The cable's braid has to be anchored in the plug, so that a pull never reaches the solder joints. This part goes round the braid and does that, and also joins the braid electrically to the metal housing.

The braid lies over a rigid metal sleeve, 8.0 mm outside and 9 mm long, and packs down to about 0.2 mm thick. The housing's two halves close on the part with flat faces 9.5 mm apart, each 1.8 mm long. Two ribs limit it lengthwise, 10.4 mm apart; the rear one has a 9 mm hole for the cable. Design for an 80 N pull toward the rear, and don't let the cable twist. It works in dry rooms. The yearly need is 200,000.

Braid is best held by squeezing it between two metals, so this is a brass tube crimped over the sleeve. Brass deforms without cracking and, nickel plated, makes a good contact with the housing. Cutting it from stock tube needs no forming tool but the crimp die.

I crimp it to a hexagon 9.6 mm across flats. The housing's faces, 9.5 mm apart, then bite 0.05 mm into two opposite flats, which earths the braid and stops the cable turning. With a 0.6 mm wall, the inside is 8.4 mm across flats, leaving 0.2 mm a side for the braid.

The length is 10 mm, so 0.4 mm remains for variation in cutting and crimping. In a pull, the rear face bears on the rib round its 9 mm hole. That ledge is about 14 mm², so 80 N gives only about 6 MPa.

The model, in CadQuery:

```python
"""Ferrule. As crimped to a hexagon, with the braid between it and the sleeve."""

import math

import cadquery as cq

FERRULE_AF = 9.6
FERRULE_R = 2
FERRULE_WALL = 0.6
FERRULE_L = 10


def hexagon(inset=0):
    """The crimped ferrule's outside, or with an inset its bore."""
    return (
        cq.Workplane("XY")
        .polygon(6, (FERRULE_AF - 2 * inset) / math.cos(math.pi / 6))
        .extrude(FERRULE_L)
        .edges("|Z")
        .fillet(FERRULE_R - inset)
    )


ferrule = hexagon().cut(hexagon(FERRULE_WALL))

result = ferrule
```
